- Needed: 20,000 a year of the flexible, replaceable end of a robot's vacuum gripper. It seals on the work, shortens to lift it and springs back.
- Datum: z = 0 is the flat metal face, 13.8 mm across, on which it sits; the work is toward +z.
- It is held by a metal spigot on the axis: 5.5 mm across to z = 4.5, then a square-backed 7 mm head, which tapers from z = 4.9 down to 4.8 mm across at z = 6.8. Air leaves through its 3.5 mm bore.
- It goes on and comes off by hand.
- Hold 14 N at -0.9 bar; 5 mm free stroke; at most 3 N of push to seal.
- Work: flat, slanted up to 12°, or convex down to 10 mm radius, with a 25 mm clean patch.
- Vent and release within 0.2 s, even from fully collapsed.
- Room: 28 mm across, up to z = 22.
- Oil mist, 0 to 60 °C.

Oil and repeated flexing point to nitrile, here at 55 Shore A, moulded over a one-piece core so that no seam crosses a sealing face.

- **Lip:** 14 N at -0.9 bar needs 156 mm², a 14.1 mm circle. On flat work a 22 mm lip can seal outside that and still lands within the patch. Work of 10 mm radius is only 20 mm across: it misses the lip's edge and bears on the rounded throat. An 11.6 mm throat would seal on a 12.6 mm circle, which holds 11.2 N, 2.8 N too little. The throat is therefore 13.6 mm, for a 14.3 mm circle and 14.5 N. That narrows the lip and lower cone by 1 mm each, which at 24° would take 0.9 mm from their depth, and so from the 5 mm stroke. Both cones therefore rise at 32°, which restores the depth. Narrower and steeper, they are stiffer, so the push to seal needs testing too.
- **Folds:** the lip cone is only 3 mm deep, so one full fold behind it supplies the rest of the stroke. Walls of 0.8 mm keep the push low. The upper cone thickens toward the neck, which keeps the bending in the crest and waist.
- **Ribs:** three, 0.5 mm high, stop the collapsed fold from sealing itself off from the air passage.
- **Neck:** a 4.8 mm bore stretches 15% over the shank and seals. Its step, 4.5 mm up, catches behind the head, and a 7.2 mm recess gives the head room. The 5.8 mm mouth guides the spigot's tip in.

Height is 19 mm and the fold is 24 mm across. Stroke, push to seal, release and grip need testing.

CAD program (FreeCAD, mm):

```python
"""Bellows cup."""

import FreeCAD as App
import Part
from FreeCAD import Vector
from math import cos, radians, sin, tan

SHANK_L = 4.5
HEAD_D = 7  # the head catches behind the step in the neck
CUP_H = 19
LIP_D = 22
LIP_R = 0.3
LIP_BACK_R = 0.2
WALL = 0.8  # lip, waist and lower cone; the fold's inner radius makes the crest 0.9
CONE_ANGLE = 32  # lip and lower cone, from the lip's plane
THROAT_D = 13.6  # work of 10 mm radius seals on its rounding, on a 14.3 circle
WAIST_R = 0.5
FOLD_D = 24
FOLD_R = 1.2
FOLD_INNER_R = 0.5
BACK_ANGLE = 35  # outside of the upper cone
BACK_TAPER = 8  # degrees by which its wall thickens from the crest to the neck
FUNNEL_R = 2  # from the upper cone into the recess
RIBS = 3  # inside the upper cone: air passes beside them when the fold lies shut
RIB_CLOCK = 30  # from the seam
RIB_W = 0.8
RIB_H = 0.5
RIB_L = 6  # past both edges of the band where the cones meet
RIB_CIRCLE_D = 15  # through the ribs' middles
RIB_EDGE_R = 0.2
SEAM_W = 0.15  # the mould's parting lines: round the rim, and down both sides
SEAM_H = 0.05
NECK_D = 11  # drawn without the swell of 0.2 a side that the spigot gives it
NECK_EDGE_R = 0.5
NECK_BLEND_R = 2
GRIP_D = 4.8  # as moulded; it is stretched over the shank and seals there
GRIP_L = SHANK_L  # as moulded; stretched, it shortens, so the step has room to snap behind the head
GRIP_MOUTH_D = 5.8  # takes the tip of the head
GRIP_MOUTH_L = 1
RECESS_D = HEAD_D + 0.2  # room for the spigot's head
RECESS_R = 0.2
SLOPE, SLANT = tan(radians(CONE_ANGLE)), cos(radians(CONE_ANGLE))
LIP_X, LIP_Z = LIP_D / 2 - LIP_R, CUP_H - LIP_R
RIM_SEAM_Z = LIP_Z - SEAM_W  # behind the sealing edge
WAIST_X = THROAT_D / 2 + WALL + WAIST_R
WAIST_Z = LIP_Z - (LIP_X - WAIST_X) * SLOPE - (WALL + WAIST_R - LIP_R) / SLANT
FOLD_X = FOLD_D / 2 - FOLD_R
FOLD_Z = WAIST_Z - (FOLD_X - WAIST_X) * SLOPE - (WAIST_R + FOLD_R) / SLANT
AXIS = Vector(0, 0, 1)


def cone(x, z, offset, angle):
    """A cone's line in the half section, as (z on the axis, slope): it rises at angle, and passes offset above (x, z)."""
    slope = tan(radians(angle))
    return z + offset / cos(radians(angle)) - x * slope, slope


def at_diameter(line, d):
    return d / 2, line[0] + line[1] * d / 2


def crossing(a, b):
    return at_diameter(a, 2 * (b[0] - a[0]) / (a[1] - b[1]))


def outside_bends(swell):
    """Corners of the outside from neck to lip, each with its radius, with the surface moved out by swell."""
    upper_outside = cone(FOLD_X, FOLD_Z, -FOLD_R - swell, BACK_ANGLE)
    lower_outside = cone(FOLD_X, FOLD_Z, FOLD_R + swell, -CONE_ANGLE)
    lip_outside = cone(WAIST_X, WAIST_Z, WAIST_R - swell, CONE_ANGLE)
    return [
        (at_diameter(upper_outside, NECK_D + 2 * swell), NECK_BLEND_R - swell),
        (crossing(upper_outside, lower_outside), FOLD_R + swell),
        (crossing(lower_outside, lip_outside), WAIST_R - swell),
        (at_diameter(lip_outside, LIP_D + 2 * swell), LIP_BACK_R + swell),
    ]


def turned(corners):
    """Solid of revolution from the corners of its half section, each with its radius."""
    points = [Vector(x, 0, z) for (x, z), _ in corners]
    bends = []
    for i, (_, radius) in enumerate(corners):
        point = points[i]
        if not radius:
            bends.append((point, point, point))
            continue
        back = (points[i - 1] - point).normalize()
        ahead = (points[(i + 1) % len(points)] - point).normalize()
        half = back.getAngle(ahead) / 2
        start = point + back * (radius / tan(half))
        middle = point + (back + ahead).normalize() * (radius / sin(half) - radius)
        end = point + ahead * (radius / tan(half))
        bends.append((start, middle, end))
    edges = []
    for i, (start, middle, end) in enumerate(bends):
        if corners[i][1]:
            edges.append(Part.Arc(start, middle, end).toShape())
        edges.append(Part.LineSegment(end, bends[(i + 1) % len(bends)][0]).toShape())
    section = Part.Face(Part.Wire(edges))
    return section.revolve(Vector(0, 0, 0), AXIS, 360)


def vent_rib(wall):
    """One radial rib, half sunk in the cone whose line is wall."""
    x, z = at_diameter(wall, RIB_CIRCLE_D)
    r = RIB_W / 2
    s = RIB_L / 2 - r
    slot = Part.Wire([
        Part.LineSegment(Vector(-s, -r, -RIB_H), Vector(s, -r, -RIB_H)).toShape(),
        Part.Arc(Vector(s, -r, -RIB_H), Vector(s + r, 0, -RIB_H), Vector(s, r, -RIB_H)).toShape(),
        Part.LineSegment(Vector(s, r, -RIB_H), Vector(-s, r, -RIB_H)).toShape(),
        Part.Arc(Vector(-s, r, -RIB_H), Vector(-s - r, 0, -RIB_H), Vector(-s, -r, -RIB_H)).toShape(),
    ])
    rib = Part.Face(slot).extrude(Vector(0, 0, 2 * RIB_H))
    rib = rib.makeFillet(RIB_EDGE_R, [e for e in rib.Edges if e.CenterOfMass.z > RIB_H / 2])
    face = App.Placement(Vector(x, 0, z), App.Rotation(Vector(0, 1, 0), BACK_TAPER - BACK_ANGLE))
    return rib.transformed(face.toMatrix())


def parting_seams():
    """A fine bead down each side, from the neck's end over the bends of the outside, and one round the rim."""
    top = RIM_SEAM_Z + SEAM_W / 2
    outer, inner = [
        [((NECK_D / 2 + swell, NECK_EDGE_R), 0)]
        + outside_bends(swell)
        + [((LIP_D / 2 + swell, top), 0)]
        for swell in (SEAM_H, -SEAM_H)
    ]
    # The closing line of the turned skin lies a quarter turn away from the beads
    skin = turned(outer + inner[::-1]).rotated(Vector(0, 0, 0), AXIS, 90)
    sides = Part.makeBox(2 * FOLD_D, SEAM_W, 2 * CUP_H, Vector(-FOLD_D, -SEAM_W / 2, -CUP_H))
    rim = Part.makeCylinder(FOLD_D / 2, 2 * SEAM_W, Vector(0, 0, RIM_SEAM_Z - SEAM_W / 2))
    return skin.common(sides.fuse(rim))


lip_inside = cone(WAIST_X, WAIST_Z, WAIST_R + WALL, CONE_ANGLE)
lower_inside = cone(FOLD_X, FOLD_Z, FOLD_R - WALL, -CONE_ANGLE)
upper_inside = cone(FOLD_X, FOLD_Z, WALL - FOLD_R, BACK_ANGLE - BACK_TAPER)
# Corners of the half section, each with its radius: up the outside, and down the inside
corners = [
    ((GRIP_MOUTH_D / 2, 0), 0),
    ((NECK_D / 2, 0), NECK_EDGE_R),
    *outside_bends(0),
    (at_diameter(lip_inside, LIP_D), LIP_R),
    (crossing(lip_inside, lower_inside), WAIST_R + WALL),
    (crossing(lower_inside, upper_inside), FOLD_INNER_R),
    (at_diameter(upper_inside, RECESS_D), FUNNEL_R),
    ((RECESS_D / 2, GRIP_L), RECESS_R),
    ((GRIP_D / 2, GRIP_L), RECESS_R),
    ((GRIP_D / 2, GRIP_MOUTH_L), 0),
]
rib, seams = vent_rib(upper_inside), parting_seams()

# Neck, fold, waist and lip
cup = turned(corners)

# Vent ribs
cup = cup.multiFuse([rib.rotated(Vector(0, 0, 0), AXIS, RIB_CLOCK + i * 360 / RIBS) for i in range(RIBS)])

# Parting seams
cup = cup.fuse(seams)

result = cup
Part.show(result)
```
